A gripper carries three picking heads side by side under a beam, and each hangs from a plate that I'd like you to design. Make one plate that suits all three places; we need 120 a year.

Datum: the centre of its top face, x along the beam.

Above sits a guide block, 120 x 80 mm, with M6 threads at 96 x 60. Below hangs a lift cylinder, 70 wide and 190 long across the beam, with two M6 threads 160 apart. An upright cheek, 6 thick and 230 wide, closes each end in x, held by two M5 screws 120 apart, 5 mm below the top. On the outer heads a push lug, 16 x 35, stands on top at x 40 or −40, y −80, with two M5 threads 24 apart.

16 kg hangs from it, at up to 3 g. The heads close up to 320 mm between centres.

470 N hangs from the cylinder's screws at y ±80, while the guide block holds the plate at ±30. Half the load on 50 mm gives 11,750 N mm, or about 4 MPa in a plate 10 mm thick. Strength therefore doesn't set the thickness. The M5 threads in its ends do: they leave 2.5 mm of metal above and below.

I mill it from 6061 plate, 190 x 230 mm. With its cheeks it is 202 long, well inside the 320 mm pitch.

The block's screws come up from below at x ±48, beside the cylinder. The lug's screws do too, and their heads clear the cylinder by 0.75 mm, which is tight but enough.

Holes for the lug are drilled on both sides. The left, middle and right heads then take the same plate, and unused holes stay empty.

The part in CadQuery (millimetres):

```python
"""Carriage plate."""

import cadquery as cq

PITCH = {3: 0.5, 4: 0.7, 5: 0.8, 6: 1, 8: 1.25, 10: 1.5, 12: 1.75, 16: 2, 20: 2.5}
TAP_DRILL = {3: 2.5, 4: 3.3, 5: 4.2, 6: 5, 8: 6.8, 10: 8.5, 12: 10.2, 16: 14, 20: 17.5}
CLEARANCE = {3: 3.4, 4: 4.5, 5: 5.5, 6: 6.6, 8: 9, 10: 11, 12: 13.5, 16: 17.5, 20: 22}
HEAD_PLATE = 10
CARRIAGE = (190, 230)


def tapped(wp, spots, d, depth):
    """Blind threads, with the tap drill's run-out."""
    return (
        wp.pushPoints(spots)
        .hole(TAP_DRILL[d], depth + 3 * PITCH[d])
        .pushPoints(spots)
        .hole(d, depth)
    )


BLOCK_SPOTS = [(x, y) for x in (-48, 48) for y in (-30, 30)]
LIFT_SPOTS = [(0, -80), (0, 80)]
SPREAD_Y = -80
SPREAD_LUG = 40
CHEEK_SPOTS = [(-60, 0), (60, 0)]
LUG_SPOTS = [(x, SPREAD_Y + y) for x in (-SPREAD_LUG, SPREAD_LUG) for y in (-12, 12)]

part = (
    cq.Workplane("XY")
    .rect(*CARRIAGE)
    .extrude(-HEAD_PLATE)
    .pushPoints(BLOCK_SPOTS + LIFT_SPOTS)
    .hole(CLEARANCE[6])
    .pushPoints(LUG_SPOTS)
    .hole(CLEARANCE[5])
)
for end in ("<X", ">X"):
    part = tapped(part.faces(end).workplane(centerOption="CenterOfMass"), CHEEK_SPOTS, 5, 12)

result = part
```
